A robot's wrist swings in a fork, and this is its pivot on the left side, with a drive shaft running through it. Distances are along the pivot's axis from the wrist's middle. The wrist has a 32 mm bore and, at 32 mm, a seat 63.5 mm across with eight M4 threads on a 42 mm circle. An O-ring of 59 mm bore and 2 mm cord seals that seat. Inside the ring, seven 6.6 mm holes on a 52 mm circle lead from the seat into the gears' grease. The fork's ball bearing, 25 × 37 × 7 mm, sits from 45 to 52 mm. The 10 mm drive shaft turns in two 8 × 16 × 5 mm bearings, at 25 to 30 and 47 to 52 mm, with a 10 × 14 × 3 mm lip seal beside the inner one to keep gear grease from a belt outside. When the forearm's roll axis gives its peak 46 N m, the fork's bearings, 96 mm apart, each take 480 N. 1,500 a year.

The neighbours set nearly every diameter here, so the work is in keeping the bearings in line. I turn the piece from C45 bar, drill the flange on the mill and grind the fork bearing's land.

A 7 mm spigot, 31.96 mm across, centres it in the wrist. The flange is 63 mm across and 5 mm thick in all. Its lowest 1.5 mm is stepped in to 58.5 mm, so the O-ring lies round the step and is squeezed by a quarter. Eight 4.5 mm holes take the screws. They lie inside the O-ring, so grease can creep through them and would come out under bare heads. I therefore have each head bedded in anaerobic sealant, on clean, dry steel, which sets before the grease goes in. It fills the 1.25 mm wide ring where a 7 mm head bears round its hole, and is renewed whenever a screw has been out.

Outside the flange an 8 mm shoulder, 28 mm across, sets the fork's bearing at 45 mm. Its land is 25.004 mm for a light press.

Inside are a 16 mm seat at each end, a 14 mm seat for the seal and a 12 mm bore that clears the shaft. The outer seat is 0.1 mm deeper than its bearing for end play.

Stress is low: 480 N × 11.5 mm on the shoulder's 2,080 mm³ gives 2.7 MPa.

The part in CadQuery (millimetres):

```python
"""Trunnion. z = 0 is its inner end, 25 mm from the wrist's middle, and z points outward."""

import cadquery as cq

SLIP = 0.04
PRESS = 0.004
CLEAR = {4: 4.5}
FACE_GLAND = 1.5
O_RINGS = {"Trunnion": 59}  # bores
SMALL_BEARING, THIN_BEARING = (8, 10.6, 16, 5), (25, 28.8, 37, 7)  # 688 and 6805, sealed on both sides: bore, land, outside, width
SMALL_SEAT = SMALL_BEARING[2]
THIN_JOURNAL = THIN_BEARING[0] + PRESS
END_PLAY = 0.1
SHAFT_SEAL = (10, 14, 3)
WRIST_BORE = 32
TRUNNION_D = 63
LENGTH = 27
EDGE = 0.2  # breaks the square outside corners

spigot = (WRIST_BORE - SLIP) / 2
gland = (O_RINGS["Trunnion"] - 0.5) / 2
flange = TRUNNION_D / 2
shoulder = 28 / 2
journal = THIN_JOURNAL / 2
seat = SMALL_SEAT / 2
seal = SHAFT_SEAL[1] / 2
bore = 12 / 2
gland_z = 7 + FACE_GLAND
outer_seat_z = LENGTH - 5 - END_PLAY

# (radius, z) round the half section
half_section = [
    # outside, from the inner end outward
    (spigot - EDGE, 0), (spigot, EDGE), (spigot, 7),
    (gland - EDGE, 7), (gland, 7 + EDGE), (gland, gland_z),
    (flange - EDGE, gland_z), (flange, gland_z + EDGE),
    (flange, 12 - EDGE), (flange - EDGE, 12), (shoulder, 12),
    (shoulder, 20 - EDGE), (shoulder - EDGE, 20), (journal, 20),
    (journal, LENGTH - EDGE), (journal - EDGE, LENGTH),
    # inside, from the outer end back
    (seat + EDGE, LENGTH), (seat, LENGTH - EDGE), (seat, outer_seat_z),
    (bore + EDGE, outer_seat_z), (bore, outer_seat_z - EDGE),
    (bore, 8.5 + EDGE), (bore + EDGE, 8.5), (seal, 8.5),
    (seal, 5 + EDGE), (seal + EDGE, 5), (seat, 5),
    (seat, EDGE), (seat + EDGE, 0),
]

trunnion = cq.Workplane("XZ").polyline(half_section).close().revolve(360, (0, 0, 0), (0, 1, 0))

# screws, inside the O-ring: the heads are bedded in sealant
screws = (
    cq.Workplane("XY", origin=(0, 0, 12))
    .polarArray(42 / 2, 22.5, 360, 8)
    .circle(CLEAR[4] / 2)
    .extrude(-6)
)

result = trunnion.cut(screws)
```
